Every bending joint of a robot hand turns on two bearings, one on each side; we need 3,000 a year. Measure z along the joint's axis from its middle (mm).

The moving ring has a seat 14.5 across, with its floor at z 2.4 and its face at z 3.4. A hardened, ground steel trunnion 12.96 across sticks into it from outside, ending at z 2.5 with a 0.2 chamfer. The cheek that holds the trunnion has its inner face at z 4.2, and the ring must not scrape on it. Beside the bearing, from z 3.05 to 4.05, an arc magnet stands on the ring at an inner radius of 7.3.

A side force at the fingertip tilts the joint, which puts up to 175 N on each bearing for moments and about 75 N for long. It swings at up to 250 degrees a second, with gear grease nearby.

Between trunnion and seat there is 0.77 mm of radius, too little for a ball bearing, so this is a plain bush. It slides at only 28 mm/s. At peak it bears 175 N on 12.96 × 1.45 mm, or 9.3 MPa, which greased acetal takes for moments. Acetal also spares the ground trunnion.

I turn it with seat and bore in one chucking, so that the thin wall comes out even. The outside is 14.54 mm, a 0.04 mm press in the seat. The bore is turned to 13.03 mm and closes by about as much when pressed in, which leaves 0.03 mm to run.

It is 1.75 mm long and stands 0.75 mm proud of the ring. Its end face stops 0.05 mm short of the cheek and serves as the thrust face, so no washer is needed. The inner end has a 0.15 mm chamfer to start it in the seat.

The part in CadQuery (millimetres):

```python
"""Joint bush. Its outer end is the thrust face against the cheek."""

import cadquery as cq

FORK_Z = 4.2
OUTPUT_TEETH_Z = 2.4
TRUNNION_D = 12.96
BUSH_D = 14.5
PRESS = 0.04
PLAY = 0.05
RUNNING = 0.03
BUSH_BORE = TRUNNION_D + PRESS + RUNNING  # it closes by 0.04 when the bush is pressed in

bush = (
    cq.Workplane("XY", origin=(0, 0, OUTPUT_TEETH_Z))
    .circle((BUSH_D + PRESS) / 2)
    .extrude(FORK_Z - PLAY - OUTPUT_TEETH_Z)
    .faces("<Z")
    .edges()
    .chamfer(0.15)
    .faces(">Z")
    .workplane()
    .hole(BUSH_BORE)
)

result = bush
```
